A robot arm's square tube tilts on two fixed stub axles. One plate on each side joins tube and pivot; the same part serves both sides, turned about the tube's axis. Positions are (along, up) from the tilt axis; heights are from the tube's side.

- Tube: 101.6 mm square, 3.175 mm wall. Slots 23 × 12.7 mm, corner radius 4.8, at (±19.05, ±38.1). Holes that can be tapped M5 at (±38.1, ±41.275); 2 N m at most.
- Bush: acetal, 28.655 mm body, pressed into a 28.575 mm bore; 32 mm flange, 1.2 thick, on the tube's side, seated at height 3.1.
- Sprocket, one side only: inner face at height 11.1. On a 47.625 mm circle it has six 4.5 mm holes from 0° and, midway between them, six arc slots, 27° long, 5.5 wide, corner radius 1.7.
- Torque 60 N m; chain pull 830 N.
- Beyond 65 mm radius, stay below height 8 for the chain.
- Four a year.

Sixty newton-metres should not hang on screws in a 3 mm wall, so the plate carries keys. Four, 2.5 mm high, fill the tube's slots at 42.6 mm radius and take 60,000 / (4 × 42.6) = 350 N each. Six more, 2 mm high, fill the sprocket's slots and take 420 N each, plus the chain's pull. The screws only hold things together.

Lips 4.76 mm deep reach over the tube above and below, and stiffen the web. An extruded tube can be 0.6 mm over its nominal size, 102.2 mm, and would not go into a channel of 101.9 mm by 0.3 mm. So the channel is 102.5 mm wide: the largest tube has 0.15 mm of play a side, a nominal one 0.45 mm. The keys have only 0.04 mm in the tube's slots and place the plate, so the lips need no closer fit. Ears beyond the lips take four long M4 screws that draw the two plates together. Each plate has two counterbored ears and two tapped ones, so one part fits both sides.

The web is only 3.175 mm thick, with a window at each end to save weight. A 57 mm boss rises to 11.1 mm, carries the sprocket and gives the bush 8 mm of seat.

It is milled from 6061 plate. Channel, tube keys and bore are cut together, so the pivot stays true to the tube.

The part in CadQuery (millimetres):

```python
"""Pivot plate."""

from math import cos, degrees, radians, sin
import cadquery as cq

LEAD_IN = 0.5
END_PLAY = 0.1
CLEAR = {2.5: 2.7, 3: 3.4, 4: 4.5, 5: 5.5}
OUTER = 101.6
BAY = 38.1  # pitch of the tube's slots, and its M5 holes' distance along from the axis
OUTER_SLOT = dict(length=23, width=12.7, radius=4.8, row=38.1)
HOLE_ROW = 41.275
PIVOT_WEB, PIVOT_LIP, PIVOT_BOSS_D, PIVOT_PLAY = 3.175, 4.76, 57, 0.45  # the play, a side of a nominal tube, leaves 0.15 on one 0.6 mm over size
PIVOT_BOSS_T = 7.94
TUBE_KEY_H, SPROCKET_KEY_H, KEY_PLAY, KEY_EDGE = 2.5, 2, 0.04, 0.3  # keys on the plate carry the torque: four in the tube's slots, six in the sprocket's
EAR, EAR_R, EAR_FILLET, LIP_TOP = (45.3, 60), 6, 4, 55
TIE_HEAD_D, TIE_HEAD_DEPTH = 7.5, 5  # the tie screws span air between the ears: 0.4 N m only
PIVOT_WINDOW, PIVOT_WINDOW_AT = (56, 14, 4), 39
STUB_FLANGE_T = 1.5
STUB_GAP = 0.3
BUSH_D = 28.575
BUSH_FLANGE_D = 32
BUSH_FLANGE_T = 1.2
BUSH_SEAT = STUB_GAP + STUB_FLANGE_T + END_PLAY + BUSH_FLANGE_T
SPROCKET_CIRCLE, SPROCKET_SLOT = 47.625, (27, 5.5, 1.7)  # slot: degrees, width, corner


def polar(r, angle):
    return r * cos(radians(angle)), r * sin(radians(angle))


def pairs(x, y):
    return [(x, y), (-x, y), (-x, -y), (x, -y)]


def tube_keys():
    """What fills the slots of the tube."""
    return (
        cq.Workplane("XY")
        .pushPoints(TUBE_KEYS)
        .rect(OUTER_SLOT["length"] - 2 * KEY_PLAY, OUTER_SLOT["width"] - 2 * KEY_PLAY)
        .extrude(-TUBE_KEY_H)
        .edges("|Z")
        .fillet(OUTER_SLOT["radius"] - KEY_PLAY)
        .faces("<Z")
        .edges()
        .chamfer(KEY_EDGE)
    )


def pivot_blank():
    x, y = EAR
    base = cq.Workplane("XY", origin=(0, 0, -PIVOT_LIP))
    ears = (
        base.pushPoints([(x, 0), (-x, 0)])
        .slot2D(2 * (y + EAR_R), 2 * EAR_R, 90)
        .extrude(PIVOT_LIP + PIVOT_WEB)
    )
    return (
        cq.Workplane("XY", origin=(0, 0, -PIVOT_LIP))
        .rect(2 * (x + EAR_R), 2 * LIP_TOP)
        .extrude(PIVOT_LIP + PIVOT_WEB)
        .union(ears)
        .edges("|Z")
        .filter(lambda e: abs(abs(e.Center().x) - x + EAR_R) < 0.01 and abs(abs(e.Center().y) - LIP_TOP) < 0.01)
        .fillet(EAR_FILLET)
    )


def pivot_windows():
    return (
        cq.Workplane("XY")
        .pushPoints([(PIVOT_WINDOW_AT, 0), (-PIVOT_WINDOW_AT, 0)])
        .rect(PIVOT_WINDOW[1], PIVOT_WINDOW[0])
        .extrude(PIVOT_WEB)
        .edges("|Z")
        .fillet(PIVOT_WINDOW[2])
    )


SPROCKET_SCREWS = [polar(SPROCKET_CIRCLE / 2, 60 * k) for k in range(6)]
PIVOT_FACE = PIVOT_WEB + PIVOT_BOSS_T
TUBE_KEYS = pairs(BAY / 2, OUTER_SLOT["row"])


def sprocket_key():
    """What fills one slot of the sprocket."""
    span = SPROCKET_SLOT[0] - degrees(4 * KEY_PLAY / SPROCKET_CIRCLE)
    width, corner = SPROCKET_SLOT[1] - 2 * KEY_PLAY, SPROCKET_SLOT[2] - KEY_PLAY
    inner, outer = SPROCKET_CIRCLE / 2 - width / 2, SPROCKET_CIRCLE / 2 + width / 2
    start, end = 30 - span / 2, 30 + span / 2
    return (
        cq.Workplane("XY", origin=(0, 0, PIVOT_FACE))
        .moveTo(*polar(inner, start))
        .threePointArc(polar(inner, 30), polar(inner, end))
        .lineTo(*polar(outer, end))
        .threePointArc(polar(outer, 30), polar(outer, start))
        .close()
        .extrude(SPROCKET_KEY_H)
        .edges("|Z")
        .fillet(corner)
        .faces(">Z")
        .edges()
        .chamfer(KEY_EDGE)
    )


channel = (
    cq.Workplane("XY")
    .rect(2 * OUTER, OUTER + 2 * PIVOT_PLAY)
    .extrude(-PIVOT_LIP)
)
plate = (
    pivot_blank()
    .cut(channel)
    .faces("<Z")
    .edges()
    .filter(lambda e: abs(abs(e.Center().y) - OUTER / 2 - PIVOT_PLAY) < 0.01)
    .chamfer(LEAD_IN)
)
plate = (
    plate.union(cq.Workplane("XY").circle(PIVOT_BOSS_D / 2).extrude(PIVOT_FACE))
    .cut(pivot_windows())
    .union(tube_keys())
)
for k in range(6):
    plate = plate.union(sprocket_key().rotate((0, 0, 0), (0, 0, 1), 60 * k))

# bush bore, with the flange's seat on the tube side
plate = plate.cut(cq.Workplane("XY").circle(BUSH_D / 2).extrude(PIVOT_FACE))
plate = plate.cut(cq.Workplane("XY").circle(BUSH_FLANGE_D / 2 + 0.25).extrude(BUSH_SEAT))

top = cq.Workplane("XY", origin=(0, 0, PIVOT_FACE))
web = cq.Workplane("XY", origin=(0, 0, PIVOT_WEB))
plate = plate.copyWorkplane(top).pushPoints(SPROCKET_SCREWS).hole(4)
plate = plate.copyWorkplane(web).pushPoints(pairs(BAY, HOLE_ROW)).hole(CLEAR[5])
plate = (
    plate.copyWorkplane(web)
    .pushPoints([(EAR[0], EAR[1]), (-EAR[0], EAR[1])])
    .cboreHole(CLEAR[4], TIE_HEAD_D, TIE_HEAD_DEPTH)
)
plate = (
    plate.copyWorkplane(web)
    .pushPoints([(EAR[0], -EAR[1]), (-EAR[0], -EAR[1])])
    .hole(4)
)

result = plate
```
